Each long side of a treatment couch's carriage needs a name plate, midway between its control knobs.

The side is painted sheet steel, flat there, and must not be pierced, since wiring runs behind it. A pilot lamp's rim begins 111 mm from the middle. The flat band allows about 60 mm of height. Staff and patients brush past, and the surface is wiped with disinfectant several times a day. It bears no load. 120 are needed a year.

With no holes allowed, the plate is bonded, so it should be light, flat and thin enough not to catch on clothing. Aluminium 5052-H32 of 0.91 mm does this and resists the disinfectant under its paint.

At 165 by 24 mm it ends 28 mm short of the pilot lamp's rim and leaves a margin in the flat band. The whole back is bonding area, nearly 40 cm².

It is laser cut, with corners rounded by 2 mm so that they neither scratch nor lift. The edges are then brushed to a break of 0.3 mm on both faces. That takes off the cut's burr and still leaves 0.3 mm of straight edge.

The part in OpenSCAD (millimetres):

```openscad
// Couch badge.

$fn = 96;

EDGE_BREAK = 0.3;  // brushed onto the cut edges of covers and plates that a hand meets
STRIP_T = 0.91;
BADGE_L = 165;
BADGE_W = 24;
CORNER_R = 2;

// Rounded plate with the outline chamfered on both faces
module label(length, wide, size = EDGE_BREAK) {
    hull()
        for (x = [-1, 1], y = [-1, 1])
            translate([x * (length / 2 - CORNER_R), y * (wide / 2 - CORNER_R), 0]) {
                cylinder(r = CORNER_R - size, h = STRIP_T);
                translate([0, 0, size])
                    cylinder(r = CORNER_R, h = STRIP_T - 2 * size);
            }
}

label(BADGE_L, BADGE_W);
```
